The far end of a belt axis needs a housing for its sliding idler yoke. Take the belt axis as datum; the beam it mounts on is 60 × 40 mm, with its underside 22.3 mm below.

The beam's end offers four M4 threads at ±21 mm, 11.7 above and 13.3 mm below the axis, and two 3 mm pins at ±27 mm, 4.5 mm below, standing out 6 mm. The housing must also cover that end face outside the belt's path.

The yoke is 35.7 mm wide and 26 mm high, its long edges rounded to 7.35 mm about centres 8.9 mm above and below the axis. Its rear face stands 50 mm from the beam and needs 3 mm more for adjustment. The belt wraps an idler inside it and reaches 15.9 mm above and below the axis.

An M8 countersunk screw on the axis pulls the yoke back; two M6 stop screws at ±15 mm push against it and set its place. Belt load is up to 840 N. The air is dusty. 500 a year.

The yoke needs a straight guide open toward the beam, and an end wall that takes the screws. One milled block of 6061-T6, 60 × 40 × 60 mm, anodised, gives both without a joint.

The pocket is 36 mm wide, which leaves the yoke 0.15 mm a side. It is 32.8 mm high, so the belt clears it by 0.5 mm above and below. Corners of 7.5 mm suit a stout cutter and also fit round the yoke's rounded edges, so they hold its height. The pocket is 53 mm deep for the 3 mm of adjustment.

The wall left above it is only 1.3 mm, so the pocket is cut while that wall still has its stock. The 12 mm side walls carry the load.

The end wall is 7 mm thick, tapped for the two M6 stops and countersunk for the M8. Four long M4 screws run through to the beam with sunk heads. Pin holes are reamed 3.1 mm, to take up the scatter of the pins' distance.

The model, in CadQuery:

```python
"""Idler housing."""

import cadquery as cq

AXIS_Z = 22.3
LEAD = 0.3  # lead-in at the mouth of each tapped or reamed hole
CLEAR = {3: 3.4, 4: 4.5, 6: 6.6, 8: 9.0}
SINK = {4: 9.0, 8: 18.0}  # ISO 10642 countersinks
HEAD_SEAT_D, HEAD_SEAT_DEPTH = 8, 4.5  # counterbore for an M4 cap screw
DOWEL_HOLE = 6.5
DOWEL_SLIP_D = 3.1  # a piece that slips over two dowels has room for the scatter of their distance
BEAM_W = 60
BEAM_H = 40
BEAM_R = 1
TOP, BOTTOM = BEAM_H - AXIS_Z, -AXIS_Z
LIP_T = 1.3
PORTS = [(x, z - AXIS_Z) for x in (-21, 21) for z in (9, 34)]
BEAM_DOWELS = [(x, -4.5) for x in (-27, 27)]
BELT_WAY = TOP - LIP_T  # the belt runs under this height all along
IDLER_L = 60
IDLER_WALL = 7
POCKET_W, POCKET_R, POCKET_LEAD = 36, 7.5, 0.3
STOP_X = 15

pocket = (
    cq.Workplane("XZ")
    .rect(POCKET_W, 2 * BELT_WAY)
    .extrude(IDLER_WALL - IDLER_L)
    .edges("|Y")
    .fillet(POCKET_R)
)
part = (
    cq.Workplane("XZ", origin=(0, 0, (TOP + BOTTOM) / 2))
    .rect(BEAM_W, BEAM_H)
    .extrude(-IDLER_L)
    .edges("|Y")
    .fillet(BEAM_R)
    .cut(pocket)
)
mouth = part.faces("<Y").val().innerWires()[0]
part = part.newObject(mouth.Edges()).chamfer(POCKET_LEAD)

front = cq.Workplane("XZ")
back = cq.Workplane(cq.Plane(origin=(0, IDLER_L, 0), xDir=(-1, 0, 0), normal=(0, 1, 0)))

part = (
    part.copyWorkplane(front)
    .pushPoints(BEAM_DOWELS)
    .cskHole(DOWEL_SLIP_D, DOWEL_SLIP_D + 2 * LEAD, 90, DOWEL_HOLE)
)
part = (
    part.copyWorkplane(back)
    .pushPoints(PORTS)
    .cboreHole(CLEAR[4], HEAD_SEAT_D, HEAD_SEAT_DEPTH)
)
part = (
    part.copyWorkplane(back)
    .pushPoints([(0, 0)])
    .cskHole(CLEAR[8], SINK[8], 90, IDLER_WALL)
)
part = (
    part.copyWorkplane(back)
    .pushPoints([(x, 0) for x in (-STOP_X, STOP_X)])
    .cskHole(6, 6 + 2 * LEAD, 90, IDLER_WALL)
)

result = part
```
